Two valve springs push up against this lid of a relief valve with 1.65 kN at rest and 4.1 kN at full throw, while up to 1.03 bar may act beneath it. Heights count from its main underside. Six M8 studs end there on 131 mm radius, evenly spaced from 0°. The outer spring's seat ring bears there too and needs centring by its own step, which rises 3 mm between 67 and 62 mm radius; the inner spring, 118 mm outside, ends 3 mm higher. A drum of 143 mm radius ends 0.6 mm below, and its seal needs a pocket of 147.4 mm radius, 7.2 mm deep, with a 4.5 mm corner. On top, an indicator guide has a 21 mm pilot and three M3 screws on 15.5 mm radius, at 30°, 150° and 270°. A switch box has M4 screws at (±27, 35) and (0, 91) mm, the last foot standing 3 mm lower. A duct turns 19.8 mm below. It lives outdoors; 3,000 a year.

Spring load, pressure and weather together lead to 4 mm stainless 304, pressed from a round blank in two draws.

The centre is raised by 3 mm. Underneath, that makes the recess for the inner spring, and its step centres the outer spring's seat ring. On top, it gives the two levels on which the switch box stands.

The edge is turned down to a height of 12 mm, without the raised centre. Its inside is 147.4 mm in radius with a 4.5 mm corner, which forms the seal's pocket without machining, and the rim stays clear of the turning duct.

Holes are made after forming, so that the draws do not pull them out of place: 21.3 mm for the pilot, six of 8.8 mm for the M8 screws into the studs, and three M3 and three M4 threads in the sheet itself.

The model, in build123d:

```python
"""Cover, top upward. z = 0 is the middle of the sheet outside the raised centre, 2 mm above the main underside."""

from math import cos, radians, sin
from build123d import *

STUD_R = 131
COVER_R = 151.4
COVER_T = 4
COVER_H = 12
COVER_BEND = 4.5
STEP_RI, STEP_RO, STEP_H = 63, 68, 3  # the raised centre
MARK_RADII, MARK_ANGLE, MARK_D, MARK_DEPTH = (119, 137.5), -16, 2.5, 0.2  # two drill-point dimples
FOOT_D = 42
GUIDE_SCREW_R = 15.5
PILOT_D = 21
BOX_W = 80
PLATE_T = 1.5
PLATE_PAD = 0.5
FEET = [(-27, -28, 1), (27, -28, 1), (0, 28, 4)]
PAD_Y = -BOX_W / 2 - PLATE_PAD
PLATE_Y = FOOT_D / 2
BOX_Y = PLATE_Y + PLATE_T - PAD_Y


def circle_of(radius, count, start=0):
    return [(radius * cos(radians(start + 360 * k / count)), radius * sin(radians(start + 360 * k / count))) for k in range(count)]


STUD_PATTERN = (STUD_R, 6)
STUDS = circle_of(*STUD_PATTERN)
GUIDE_HOLES = circle_of(GUIDE_SCREW_R, 3, 30)
BOX_HOLES = [(x, BOX_Y + y) for x, y, _ in FEET]
MARKS = [circle_of(r, 1, MARK_ANGLE)[0] for r in MARK_RADII]
COVER_FORM = ([(0, STEP_H), (STEP_RI, STEP_H), (STEP_RO, 0), (COVER_R - COVER_T / 2, 0), (COVER_R - COVER_T / 2, COVER_T / 2 - COVER_H)], COVER_T, COVER_BEND + COVER_T / 2)


def turned(*profile):
    with BuildPart() as body:
        with BuildSketch(Plane.XZ):
            Polygon(*profile, align=None)
        revolve(axis=Axis.Z)
    return body.part


def pressing(line, thickness, radius):
    with BuildPart() as body:
        with BuildSketch(Plane.XZ):
            with BuildLine():
                FilletPolyline(*line, radius=radius)
            trace(line_width=thickness)
        revolve(axis=Axis.Z)
    return body.part


with BuildPart() as cover:
    add(pressing(*COVER_FORM))
    Hole(PILOT_D / 2 + 0.15)
    with Locations(STUDS):
        Hole(4.4)
    with Locations(GUIDE_HOLES):
        Hole(1.5)  # M3
    with Locations(BOX_HOLES):
        Hole(2)  # M4
    with Locations([(x, y, COVER_T / 2) for x, y in MARKS]):
        add(turned((0, -MARK_DEPTH - 0.3 * MARK_D), (MARK_D / 2, -MARK_DEPTH), (MARK_D / 2, 0), (0, 0)), mode=Mode.SUBTRACT)

result = cover.part
```
